The end segment of a prosthetic middle finger doubles as a carrying hook. It turns on a 7.5 mm wide tongue, on a 4 mm pin 16 mm long over all, between two 10 mm friction washers whose outer faces are 7 mm apart. The pin's 8 mm head, two 8 mm disc springs and a shim, 2.2 mm high together, lie sunk in the cheek on the thumb's side; an M4 thin nut, 7 mm across flats and 2 thick, lies sunk in the other. The joint's axis is the datum.

The tongue's hub has a radius of 6 mm. A shoulder at its back, 4.5 mm beyond the axis, stops the segment when straight, and its palm side, 7 mm from the axis, stops it when bent. A tooth on the tongue reaches 10.5 mm out. An aluminium bolt, 6.5 × 5 mm and 14 long, must drop behind it when the segment is bent 110 degrees, and the segment stops at 115. The bolt starts 8 mm from the axis and slides 3 mm outward, against a spring 3.2 mm across and 10 long. The wearer draws it back by an M3 screw head, 17 mm from the axis, on the thumb's side. When locked, a 25 mm handle presses on the palm side with 55 N, 29 mm from the axis. A rubber pad 7 × 14 × 2 mm gives grip there. It's used in mud and rain; make 50 a year.

The segment has to house a sliding bolt and its spring inside a finger's outline. Printed nylon gives those pockets without tooling; only the pivot hole is reamed.

It reaches 42.3 mm from the joint, so about 13 mm of finger remains beyond the handle's line of contact. It tapers from 16.4 × 16 mm at the joint to 12.6 × 10.5 at the end. The pad's recess is centred 32.5 mm out, which puts rubber under the handle.

The bolt's pocket is 6.9 × 5.4 mm, 0.2 mm clear all round, with 1 mm corner radii because the locked bolt pries on them. It ends 25 mm from the joint, where the bolt stops after 3 mm. A 3.6 mm bore beyond it holds the spring. The screw head runs in a slot whose near end sets the bolt's rest position, and a scoop round the slot lets a finger reach it.

The fork's slot is cut wider in radius where the tooth sweeps through.

CAD program (build123d, mm):

```python
"""Middle tip."""

import functools
import math
from collections import namedtuple
from build123d import *

M3_HEAD = 5.5
M3_COUNTERBORE = 6.3
NUT_FLATS = 7
Finger = namedtuple("Finger", "x z lean link tip widths depths spans hook")  # widths and depths at the base, the middle joint and the tip
SPAN = 16
LONG_SPAN = 18
MIDDLE = Finger(1.9, 88.5, 0, 49, 42.3, (18.2, 16.4, 12.6), (17, 16, 10.5), (LONG_SPAN, SPAN), 110)
FINGER_RANGE, FINGER_EDGE_R, FINGER_END_R, FINGER_Y, FINGER_CURL = 90, 4, 3.7, -0.5, 1
CHEEK = 4.6
CHEEK_RELIEF = [(2, -CHEEK - 1), (10, -CHEEK - 1), (10, 1.5)]  # y, z
TONGUE_BACK = 7
STOP = 4.5
SLOT_WIDE, ARCH_R = 8, 2.3  # the tongue's shoulder has the slot's own arch, so the stop bears across its whole width
HUB_R, HUB_GAP, HUB_WIDE = 6, 0.3, 6
MOUTH_DEEP, MOUTH_FLARE = 3.2, 4  # the bevel round the slot on the finger's back
PAD_WIDE, PAD_LONG, PAD_THICK, PAD_CORNER_R, PAD_GAP, PAD_FLOOR, PAD_FROM_END = 7, 14, 2, 3, 0.15, 5.4, 9.8  # rubber, on the four fingertips
PIVOT_BORE = 4.1
PIN_HEAD_HIGH = 1
BRAKE_D = 10
BRAKE_THICK = 0.5
CUP_D = 8
CUP_FITTED = 0.45
SHIM_THICK = 0.3
STACK, STACK_ROOM, NUT_ROOM, NUT_SLOT = SHIM_THICK + 2 * CUP_FITTED + PIN_HEAD_HIGH, 0.3, 0.2, 2.6
CATCH_R, CATCH_LAND, HOOK_OVER = 10.5, 22, 5  # the tooth's radius, the degrees of its crest, and the degrees from the click to the stop
CATCH_ROOT_R = 2.5
CATCH_FRONT = 7  # the palm side of a toothed tongue, on which the hooked tip stops
BOLT_WIDE = 6.5
BOLT_THICK = 5
BOLT_EDGE_R = 0.8
BOLT_TAIL = 22
BOLT_PLAY = 0.2
BOLT_TRAVEL = 3
KNOB_Z = 17
SCOOP_R = 12
SCOOP_FLOOR = 4.8
SCOOP_Y = -3.6
BOLT_SPRING_D = 3.2
BOLT_SPRING_FITTED = 10


def polar(radius, angle):
    return radius * math.cos(math.radians(angle)), radius * math.sin(math.radians(angle))


def facing_palm(x, y, z):
    """A plane on the palm's side of the hand, looking out of it."""
    return Plane((x, y, z), x_dir=(1, 0, 0), z_dir=(0, 1, 0))


def finger_pad_place(finger):
    return Location(facing_palm(0, PAD_FLOOR, finger.tip - PAD_FROM_END))


def bar(rows, edge_r, end_r=0):
    """A segment's skin through rows of z, width, depth, y and, if it is off centre, x; end_r rounds its far end."""
    with BuildPart() as skin:
        for z, width, depth, y, *x in rows:
            with BuildSketch(Plane((sum(x), y, z))):
                RectangleRounded(width, depth, edge_r)
        loft()
        if end_r:
            fillet(skin.faces().sort_by(Axis.Z)[-1].edges(), end_r)
    return skin.part


def catch_plan(gap=0):
    """The hook's tooth as it lies behind the bolt: a crest, and a ramp that leaves the hub at a tangent"""
    crest, hub = CATCH_R + gap, HUB_R + gap
    first, last = 0 if gap else math.degrees(math.acos(CATCH_ROOT_R / CATCH_R)), 90 + CATCH_LAND
    with BuildSketch() as plan:
        with BuildLine():
            arc = CenterArc((0, 0), crest, first, last - first)
            Polyline(arc @ 1, polar(hub, last + math.degrees(math.acos(hub / crest))), (0, 0), arc @ 0)
        make_face()
    return plan.sketch


@functools.cache
def fork(span, travel=FINGER_RANGE, hub=HUB_WIDE, hooded=False, blind=False, toothed=False):
    """What a fork leaves out: the slot round the hub, arched and bevelled at the back or else hooded, less a boss for each friction washer;
    the pin's bore; a pocket for its head and springs, and one for its nut, which slides in under the skin of a blind cheek."""
    sweep, floor = catch_plan(HUB_GAP), span / 2 - STACK
    with BuildPart() as room:
        with BuildSketch(Plane.YZ):
            Circle(HUB_R + HUB_GAP)
            Rectangle(2 * (HUB_R + HUB_GAP), SPAN, align=(Align.CENTER, Align.MAX))
            with Locations(Rot(0, 0, travel - 90) * Pos(0, CATCH_FRONT if toothed else HUB_R)):
                Rectangle(SPAN, 24, align=(Align.MIN, Align.MAX))
            if toothed:
                add(sweep, rotation=HOOK_OVER)
        extrude(amount=(hub + SLOT_WIDE - HUB_WIDE) / 2, both=True)
        if not hooded:
            for y, flare in [(0, 0), (-TONGUE_BACK, 0), (-TONGUE_BACK - MOUTH_DEEP, MOUTH_FLARE)]:
                with BuildSketch(Plane.XZ.offset(-y)):
                    with Locations((0, STOP + flare)):
                        RectangleRounded(SLOT_WIDE + 1.6 * flare, 24, ARCH_R + flare, align=(Align.CENTER, Align.MAX))
            loft(ruled=True)
        with BuildSketch(Plane.YZ.offset(hub / 2 + BRAKE_THICK), Plane.YZ.offset(-hub / 2 - BRAKE_THICK - 1)):
            Circle(BRAKE_D / 2)
        extrude(amount=1, mode=Mode.SUBTRACT)
        with Locations(Plane.YZ):
            Cylinder(PIVOT_BORE / 2, 2 * floor)
        with BuildSketch(Plane.YZ.offset(floor)):
            Circle((CUP_D + STACK_ROOM) / 2)
            Rectangle(CUP_D + STACK_ROOM, SPAN, align=(Align.CENTER, Align.MAX))
        extrude(amount=2 * STACK)
        with BuildSketch(Plane.YZ.offset(-floor)):
            RegularPolygon((NUT_FLATS + NUT_ROOM) / 2, 6, major_radius=False, rotation=30 * blind)
            if blind:
                Rectangle(NUT_FLATS + NUT_ROOM, SPAN, align=(Align.CENTER, Align.MAX))
        extrude(amount=-NUT_SLOT if blind else -2 * STACK)
    return room.part


def tip_travel(finger):
    return finger.hook + HOOK_OVER if finger.hook else FINGER_RANGE


def bolt_room():
    """What a locking tip leaves out: the bolt's round-cornered pocket, the spring's bore, and a scoop and a slot for the knob, which stops the bolt"""
    first, last = KNOB_Z + (M3_COUNTERBORE - M3_HEAD) / 2, KNOB_Z + BOLT_TRAVEL
    middle = (first + last) / 2
    with BuildPart() as room:
        with BuildSketch(Plane.XY.offset(STOP)):
            RectangleRounded(BOLT_WIDE + 2 * BOLT_PLAY, BOLT_THICK + 2 * BOLT_PLAY, BOLT_EDGE_R + BOLT_PLAY)
        extrude(amount=BOLT_TAIL + BOLT_TRAVEL - STOP)
        with Locations((0, 0, STOP)):
            Cylinder(BOLT_SPRING_D / 2 + BOLT_PLAY, BOLT_TAIL + BOLT_SPRING_FITTED - STOP, align=(Align.CENTER, Align.CENTER, Align.MIN))
        with BuildSketch(Plane.YZ.offset(BOLT_WIDE / 2)):
            with Locations((0, middle)):
                SlotCenterToCenter(last - first, M3_COUNTERBORE, rotation=90)
        extrude(amount=SPAN / 2)
        with Locations(facing_palm(SCOOP_FLOOR + SCOOP_R, SCOOP_Y, middle)):
            Cylinder(SCOOP_R, SPAN, align=(Align.CENTER, Align.CENTER, Align.MIN))
    return room.part


def pad_plan(gap=0):
    with BuildSketch() as plan:
        RectangleRounded(PAD_WIDE + 2 * gap, PAD_LONG + 2 * gap, PAD_CORNER_R + gap)
    return plan.sketch


finger = MIDDLE

(_, wide, narrow), (_, deep, shallow) = finger.widths, finger.depths
rows = [(-CHEEK, wide, deep, FINGER_Y), (finger.tip / 2, (wide + narrow) / 2 + 0.2, deep - 1.8, FINGER_Y / 2), (finger.tip, narrow, shallow, FINGER_CURL)]
skin, seat, pocket = bar(rows, FINGER_EDGE_R, FINGER_END_R), pad_plan(PAD_GAP), bolt_room()
room = fork(finger.spans[1], tip_travel(finger), toothed=finger.hook > 0)
with BuildPart() as tip:
    add(skin)
    with BuildSketch(Plane.YZ):
        Polygon(*CHEEK_RELIEF, align=None)
    extrude(amount=wide, both=True, mode=Mode.SUBTRACT)
    add(room, mode=Mode.SUBTRACT)
    if finger.hook:
        add(pocket, mode=Mode.SUBTRACT)
    with BuildSketch(finger_pad_place(finger)):
        add(seat)
    extrude(amount=2 * PAD_THICK, mode=Mode.SUBTRACT)

result = tip.part
```
